A 20 kg drone lands on three legs, each made of two of these parts, one on each face of an arm's 5 mm upright web. That makes six a drone and 180 a year.

With x from the hub's axis and y from the web's top edge, the web has M4 bolt holes at (145.4, -64.8) and (194.6, -39.2). The ground is at y = -255, and the foot should touch it at x = 268. There a 5 mm spacer and one more M4 bolt join the pair. The hub's floor reaches out to x = 154 between y = -106 and -111; stay clear of it. Washers are 12 mm across.

A hard landing puts 200 N straight up on each foot, shared by the pair. The ground is wet and rough, and crews replace broken legs in the field, so nobody should be able to fit one the wrong way round.

The landing load lies in the plane of the part, so a flat plate takes it edgewise. I use 5 mm birch plywood, laser-cut with the face grain running down the leg.

The plate tapers from the two hip bolts to the foot, as the bending does. Each plate carries 100 N, of which 46 N acts across the leg, and the stress stays under 3 MPa all the way up. At the hip the moment is 100 × 97.6 N mm. Over bolts 55.5 mm apart it puts about 220 N on the outer one, with the direct load: 11 MPa on 4 × 5 mm.

The foot's hole lies on the line that halves the hip, 211 mm down at 27.5° from upright. The plate is thus symmetric and fits either way up, on either face.

Corners of 11.5 mm radius leave 9 mm of wood round each hip hole and seat the washers fully. The foot's 15.5 mm radius rolls on the ground without a point to break off.

The part in FreeCAD (millimetres):

```python
"""Leg plate."""

import math
import FreeCAD as App
import Part
from FreeCAD import Vector

SHEET = 5  # each lot is gauged, and this size set to it
HOLE = 4.5  # ISO 273 clearance for M4
SEAT_Z = 260  # motor seats above the ground; the web's top edge is one sheet lower
WEB_Z = SEAT_Z - SHEET
HIP_AT = Vector(170, -52, 0)  # half way between the bolts
LEG_SPLAY = 27.5  # degrees from upright
LEG_BOLT_PITCH = 55.5
LEG_CORNER = 11.5  # radius about each bolt
FOOT_RADIUS = 15.5
LEG_LENGTH = (WEB_Z + HIP_AT.y - FOOT_RADIUS) / math.cos(math.radians(LEG_SPLAY))
SPLAY = App.Rotation(Vector(0, 0, 1), LEG_SPLAY)
LEG_BOLTS = [HIP_AT + SPLAY.multVec(Vector(side * LEG_BOLT_PITCH / 2, 0, 0)) for side in (-1, 1)]
FOOT_AT = HIP_AT + SPLAY.multVec(Vector(0, -LEG_LENGTH, 0))


def belt(circles):
    """The outline round (centre, radius) circles that are listed clockwise: tangents and arcs in turn."""
    following_circles = circles[1:] + circles[:1]
    tangents = []
    for (a, ra), (b, rb) in zip(circles, following_circles):
        along = b - a
        turn = App.Rotation(Vector(0, 0, 1), math.degrees(math.acos((ra - rb) / along.Length)))
        outward = turn.multVec(along.normalize())
        tangents.append((a + outward * ra, b + outward * rb))
    edges = []
    for (start, end), (following, _), (centre, radius) in zip(
        tangents, tangents[1:] + tangents[:1], following_circles
    ):
        middle = centre + ((end - centre) + (following - centre)).normalize() * radius
        edges.append(Part.LineSegment(start, end).toShape())
        edges.append(Part.Arc(end, middle, following).toShape())
    return Part.Face(Part.Wire(edges))


outline = belt([(LEG_BOLTS[0], LEG_CORNER), (LEG_BOLTS[1], LEG_CORNER), (FOOT_AT, FOOT_RADIUS)])
leg = outline.extrude(Vector(0, 0, SHEET))
for at in LEG_BOLTS + [FOOT_AT]:
    leg = leg.cut(Part.makeCylinder(HOLE / 2, SHEET, at))

result = leg
Part.show(result)
```
